At the end of a robot's brush holder, this piece and a loose jaw grip a calligraphy brush with a handle of 7 to 9 mm. Take z from the foot's face, along the brush, with an 8 mm handle on the axis. The foot is a 42 mm square plate with four M3 clearance holes on a 30 mm square. An M4 socket head screw on the axis holds the foot to the robot. It goes in from the top, through this piece, when this is already on the foot, and its head, 7 mm across and 4 mm high, stays on the foot's face. The handle starts at z = 10 and runs out of the top. The jaw spans z = 31 to 73, y = -21 to 5.5, and reaches out to x = 21; it has a 90° V towards the handle. Its heel, at y = -21 to -18, needs a flat face at x = -0.5, and one M4 screw draws it in at y = -11, z = 52. The brush weighs about 8 g. Ink will splash it. We make 200 a year.

This is the fixed half of a split clamp. I saw it from 42 mm square 6061 bar, so four sides need no milling, then face it to 73 mm, drill and pocket it. Bare 6061 stands splashes of ink.

The 10 mm bore runs the full length, so that the foot's M4 screw and its key can pass, and is set 1 mm off the axis towards the jaw. Its far side is then 4 mm from the axis, exactly where an 8 mm handle touches. Handles of 7 and 9 mm rest on the same line and shift by only 0.5 mm.

From z = 30 upwards a pocket down to x = -0.5 opens the bore and gives the jaw its flat face. It leaves 1 mm under the jaw and 4 mm beside it, so the jaw can rock on its heel as the screw tightens. Below z = 30 the bore stays closed and guides the handle's end.

The M4 thread is 9.5 mm deep in 20.5 mm of metal. Four M3 threads in the face that stands on the foot are 6.5 mm deep.

The part in CadQuery (millimetres):

```python
"""Brush block. The foot's face, z = 0 in the brief, is at z = 125 here."""

import cadquery as cq

PITCH = {3: 0.5, 4: 0.7}
STEM_FOOT = (120, 125)
BLOCK = 42
BLOCK_END = 198
JAW_TOP = 156
JAW_TOE = 5.5
JAW_GAP = 4
BRUSH_D = 8
BRUSH_BORE = 10
JAW_SEAT = -0.5

height = BLOCK_END - STEM_FOOT[1]
under = cq.Workplane(cq.Plane((0, 0, STEM_FOOT[1]), (1, 0, 0), (0, 0, -1)))
seat = cq.Workplane("YZ", origin=(JAW_SEAT, 0, 0))

# the jaw's pocket opens the bore
pocket = (
    seat.center(JAW_TOE + JAW_GAP - BLOCK, JAW_TOP - 1)
    .rect(BLOCK, height, centered=False)
    .extrude(BLOCK / 2 - JAW_SEAT)
    .edges("|X")
    .fillet(JAW_GAP + 0.5)
)

block = (
    cq.Workplane("XY", origin=(0, 0, STEM_FOOT[1]))
    .rect(BLOCK, BLOCK)
    .extrude(height)
    .cut(pocket)
    # brush bore
    .copyWorkplane(cq.Workplane("XY", origin=(0, 0, BLOCK_END)))
    .pushPoints([((BRUSH_BORE - BRUSH_D) / 2, 0)])
    .hole(BRUSH_BORE)
    # M3 taps in the foot's face
    .copyWorkplane(under)
    .rarray(30, 30, 2, 2)
    .cboreHole(3 - PITCH[3], 3, 6.5, 6.5 + 2 * PITCH[3])
    # M4 tap for the jaw
    .copyWorkplane(seat)
    .pushPoints([(-11, (JAW_TOP + BLOCK_END) / 2)])
    .cboreHole(4 - PITCH[4], 4, 9.5, 9.5 + 2 * PITCH[4])
)

result = block
```
